- Closes the opening under a mower's deck through which its clutch and belts are serviced.
- Datum: the deck's underside, on the crankshaft's axis; depths run downward.
- Opening: 150 mm across, with one notch that reaches 107 mm from the axis. Four M8 screws on a 176 mm circle; one is longer, and also keeps the clutch's housing from turning.
- Inside: a turning crank bolt of 9 mm radius down to 34.5 mm; the clutch, 65 mm radius, down to 19 mm.
- Outside: knife bolts sweep past. Beyond 70 mm radius the space is theirs from 30 mm depth on; their carriers pass at 49 mm.
- Flying grit and wet grass.
- 300 a year, with little money for tools.

The parts near this cover are round or move in circles, so a round cup fits best, and 2 mm DC01 spun over one mandrel costs far less than a drawing die at 300 a year.

The inside is 38 mm deep, which leaves 3.5 mm under the crank bolt and 9 mm between the floor and the knife carriers. A straight cup with 4 mm of room round the clutch would reach 71 mm radius and enter the knife bolts' space. So the lower 13 mm is a cone, from 69 mm radius down to a flat floor of 32 mm. At 30 mm depth its outside is at about 61 mm radius.

Above the cone the wall opens from 69 to 71 mm, so the cup comes off the mandrel. The flange is 220 mm across and covers the notch with 3 mm to spare. Its four 9 mm holes are drilled after spinning.

A fifth 9 mm hole, through the floor 20 mm from the axis, drains the cup. Without it, rain and wash water that run in over the deck can stand up to the deck's underside, 38 mm deep, with the clutch 19 mm under. It is drilled with the other four, and its edge stays 6.5 mm outside the turning crank bolt.

The model, in build123d:

```python
"""Belt hatch. A spun cup round the clutch; with it off, the clutch comes down through the deck, and the belts pass under the crank.
Its origin is the inside of its floor, on the crankshaft's axis, with Z up; the deck's underside is at Z = 38."""

import math
from build123d import *

SKIN = 2
CLEAR = {3: 3.4, 4: 4.5, 5: 5.5, 6: 6.6, 8: 9, 10: 11, 12: 13.5, 16: 17.5}  # ISO 273 holes
HATCH = 220
HATCH_HOLE = 150
HATCH_PCD = 176
HATCH_DEPTH = 38


def ring_of(pcd, start=45):
    """Four points on a bolt circle."""
    return [(pcd / 2 * math.cos(math.radians(start + 90 * k)), pcd / 2 * math.sin(math.radians(start + 90 * k))) for k in range(4)]


def heading(a, b):
    return math.degrees(math.atan2(b[1] - a[1], b[0] - a[0]))


def ahead(point, angle, length):
    return (point[0] + length * math.cos(math.radians(angle)), point[1] + length * math.sin(math.radians(angle)))


def outline(*corners, mode=Mode.ADD):
    """Adds a polygon to the open sketch; a third number rounds that corner."""
    face = Face(Wire.make_polygon([c[:2] for c in corners]))
    for u, v, *radius in corners:
        if radius and radius[0]:
            face = face.fillet_2d(radius[0], [face.vertices().sort_by_distance((u, v, 0))[0]])
    add(face, mode=mode)


def holes(d, points, mode=Mode.SUBTRACT):
    """Circles in the open sketch."""
    with Locations(*points):
        Circle(d / 2, mode=mode)


def folded(t, *path, radius=None):
    """Adds the section of sheet folded along path, the metal to the left; the inner radius is t unless given."""
    r = radius or t
    ways = [heading(a, b) for a, b in zip(path, path[1:])]
    near, far = [], []
    for point, before, after in zip(path, [ways[0], *ways], [*ways, ways[-1]]):
        turn = (after - before + 180) % 360 - 180
        radii = (0, 0) if abs(turn) < 1e-6 else (r + t, r) if turn > 0 else (r, r + t)
        near.append((*point, radii[0]))
        far.append((*ahead(point, before + turn / 2 + 90, t / math.cos(math.radians(turn / 2))), radii[1]))
    outline(*near, *far[::-1])


def circles(plane, d, points):
    """Circles on a plane, to extrude as holes or bosses."""
    with BuildSketch(plane) as pattern:
        holes(d, points, Mode.ADD)
    return pattern.sketch


def level(z):
    return Plane.XY.offset(z)


HATCH_FORM, HATCH_RADIUS = [(0, 0), (32, 0), (HATCH_HOLE / 2 - 6, 13), (HATCH_HOLE / 2 - 4, HATCH_DEPTH), (HATCH / 2, HATCH_DEPTH)], 4  # its inside, from the floor

with BuildPart() as hatch:
    with BuildSketch(Plane.XZ):
        folded(SKIN, *HATCH_FORM[::-1], radius=HATCH_RADIUS)
    revolve()
    extrude(circles(level(HATCH_DEPTH), CLEAR[8], ring_of(HATCH_PCD, 0)), amount=-SKIN, mode=Mode.SUBTRACT)
    extrude(circles(Plane.XY, CLEAR[8], [(20, 0)]), amount=-SKIN, mode=Mode.SUBTRACT)  # drains the cup

result = hatch.part
```
